- Seats the rear end of a compression spring in a toy's air pump and keeps the spring straight.
- Datum: the plane of the fixed spring seat; distances run forward.
- Spring: 0.6 mm wire, 7.0 outside, 48 long when free, 37.1 at rest, 20.1 when cocked; 7.4 N at most, 4 strokes a second.
- Piston: the spring's front end lies in its bore. At rest the piston's rear edge is 18.4 forward; it comes 17 closer when cocked. The bottom of its bore is then 20.1 forward.
- Case: two halves close round a slot 10.2 wide and high and 1.43 long, from 0.1 forward to 1.33 behind the datum. A wall behind takes the thrust.
- Damp; the spring rubs on the guide.
- 200,000 a year.

A free length of 48 mm on a mean coil of 6.4 is a ratio of 7.5, so the spring would buckle if left alone. The piston's bore holds its front; this guide has to hold the rest from inside.

The stem is 18 mm long. At rest it ends 0.4 mm short of the piston's edge, so almost no coil is bare. When cocked, it still stops 2.1 mm before the bottom of the bore.

The spring's inside is 5.8 mm, so the stem tapers from 5.5 at the root to 5.1, with a chamfered tip over which the coils slip. The flange, 10 mm across and 1.25 thick, drops into the case's slot and passes the 7.4 N straight to the wall behind.

I mould it in acetal, which slides well on wire. A core from the rear hollows it to a wall of about 1.2 mm, so that it cools evenly and stays straight.

CAD program (build123d, mm):

```python
"""Spring guide. Its axis is z; the spring's seat, the brief's datum, lies at z = GUIDE_U, and forward is -z."""

from math import acos, cos, tan
from build123d import *

CASE_WALL = 1.3
CASE_REAR = 49.4
GUIDE_U = 46.8


def corners(outline):
    """For each corner (a, b, radius): its point, the ways in and out, and its radius."""
    points = [Vector(*p[:2]) for p in outline]
    return [(p, (p - points[k - 1]).normalized(), (points[(k + 1) % len(points)] - p).normalized(), (*outline[k], 0)[2]) for k, p in enumerate(points)]


def loop(plane, outline):
    """The closed wire of an outline, with its corners rounded."""
    ends, edges = [], []
    for p, a, b, r in corners(outline):
        half = acos(max(min(a.dot(b), 1), -1)) / 2
        ends.append((p - a * r * tan(half), p + (b - a).normalized() * r * (1 / cos(half) - 1), p + b * r * tan(half)) if r else (p, None, p))
    for (start, middle, end), following in zip(ends, ends[1:] + ends[:1]):
        edges += [Edge.make_three_point_arc(start, middle, end)] if middle is not None else []
        edges.append(Edge.make_line(end, following[0]))
    return plane * Wire(edges)


def spun(profile, axis=Plane.XY):
    """An outline (radius, height) revolved about the plane's normal."""
    return Solid.revolve(Face(loop(Plane(axis.origin, axis.x_dir, -axis.y_dir), profile)), 360, Axis(axis.origin, axis.z_dir))


end = CASE_REAR - CASE_WALL - 0.05
with BuildPart() as guide:
    add(spun([(0, GUIDE_U - 18), (2, GUIDE_U - 18), (2.55, GUIDE_U - 17.2), (2.75, GUIDE_U), (5, GUIDE_U), (5, end), (1.6, end), (1.3, GUIDE_U - 16), (0, GUIDE_U - 16)]))

result = guide.part
```
